- Job: upper tool of a press brake; presses 1 to 3 mm steel sheet into an 88-degree V die.
- Datum: the tip, on the bend line. Front is the operator's side.
- Holder: clamps a tang from 7 to 20 mm in front, 105 to 135 mm up. Its square-edged, flat underside, 105 mm up, runs from 7 mm in front to 6 mm behind.
- Clamp lip: needs a space 109.5 to 118 mm up, 3.5 mm deep from the tang's front; it must hold the loosened tool.
- Neighbours: identical tools butt at both ends, 100 mm apart.
- Load: 98.1 kN upward, spread along the tip; 1.5 against yield.
- Clearance: a bent flange's edge comes to 1.8 mm behind, about 18 mm up.
- Handling: lifted by hand, 2.5 kg at most.
- Dry, oiled workshop; 1,000 a year.

The load acts behind the tang, so a shoulder takes it. Between undercut and chamfer 9.5 mm bears, at 103 N/mm². The undercut, 2.5 mm wide and 0.3 mm deep, lets the grinding wheels run out, so a square-edged holder seats fully.

The flange would foul a flat back 6 mm behind the line. A relief of 25 mm radius, 7 mm deep, clears it by about 2 mm. It leaves a 9.3 mm neck, with an estimated peak of 380 N/mm² on the relief. 42CrMo4, quenched and tempered, yields at about 650 N/mm².

The 88-degree tip has a 0.8 mm nose, induction hardened because the core would dent there. The front flank stands proud of the slope, so the wide slope needs no fine grinding.

An open groove in the tang hangs on the lip. At 1,000 a year, milling from flat bar avoids forging dies; grinding after hardening removes the distortion. The mass is 2.1 kg.

The part in build123d (millimetres):

```python
"""Punch."""

from math import radians, sin, sqrt, tan
from build123d import *

LENGTH = 100
HEIGHT = 105  # tip to shoulder
TANG_W = 13
TANG_H = 30
BEND_OFFSET = 7
SHOULDER_W = 13
CHAMFER = 1
UNDERCUT_W = 2.5
UNDERCUT_DEPTH = 0.3
GROOVE_DROP = 17  # tang top to the wall that the punch hangs by
GROOVE_H = 8.5
GROOVE_DEPTH = 3.5
GROOVE_CHAMFER = 0.5
TIP_ANGLE = 88
TIP_R = 0.8
FLANK_W = 6.5  # bend line to the step that ends the front flank
SLOPE_TOP = 23
SLOPE_ANGLE = 42  # from the upright
RELIEF_R = 25
RELIEF_DEPTH = 7
LAND = 0.5  # between rear flank and relief
TOP = HEIGHT + TANG_H
TANG_REAR = -BEND_OFFSET
FRONT = TANG_REAR - TANG_W
REAR = TANG_REAR + SHOULDER_W
GROOVE_TOP = TOP - GROOVE_DROP
GROOVE_BOTTOM = GROOVE_TOP - GROOVE_H
GROOVE_FLOOR = FRONT + GROOVE_DEPTH
HALF_TIP = radians(TIP_ANGLE / 2)
APEX = TIP_R - TIP_R / sin(HALF_TIP)  # where the flanks would meet
FRONT_FLANK_TOP = APEX + FLANK_W / tan(HALF_TIP)
REAR_FLANK_TOP = APEX + REAR / tan(HALF_TIP)
SLOPE_FOOT = SLOPE_TOP + (FRONT + FLANK_W) / tan(radians(SLOPE_ANGLE))
RELIEF_X = REAR - RELIEF_DEPTH + RELIEF_R
RELIEF_Z = REAR_FLANK_TOP + LAND + sqrt(RELIEF_R**2 - (RELIEF_R - RELIEF_DEPTH) ** 2)


def long_edges(part, *corners):
    """The edges that run the punch's length through these (x, z) corners of its section."""
    return [part.edges().sort_by_distance((x, 0, z))[0] for x, z in corners]


with BuildPart() as punch:
    with BuildSketch(Plane.XZ):
        Polygon(
            (0, APEX), (REAR, REAR_FLANK_TOP),  # rear flank
            (REAR, HEIGHT), (TANG_REAR, HEIGHT),  # shoulder
            (TANG_REAR, TOP), (FRONT, TOP),  # tang
            (FRONT, GROOVE_TOP), (GROOVE_FLOOR, GROOVE_TOP),  # safety groove
            (GROOVE_FLOOR, GROOVE_BOTTOM), (FRONT, GROOVE_BOTTOM),
            (FRONT, SLOPE_TOP), (-FLANK_W, SLOPE_FOOT),  # front slope
            (-FLANK_W, FRONT_FLANK_TOP),  # step down to the front flank
            align=None,
        )
        with Locations((RELIEF_X, RELIEF_Z)):
            Circle(RELIEF_R, mode=Mode.SUBTRACT)
        with Locations((TANG_REAR, HEIGHT)):
            Rectangle(UNDERCUT_W, UNDERCUT_DEPTH, align=(Align.MIN, Align.MAX), mode=Mode.SUBTRACT)
    extrude(amount=LENGTH / 2, both=True)
    fillet(long_edges(punch, (0, APEX)), TIP_R)
    chamfer(long_edges(punch, (FRONT, TOP), (TANG_REAR, TOP), (REAR, HEIGHT)), CHAMFER)
    chamfer(long_edges(punch, (FRONT, GROOVE_TOP), (FRONT, GROOVE_BOTTOM)), GROOVE_CHAMFER)

result = punch.part
```
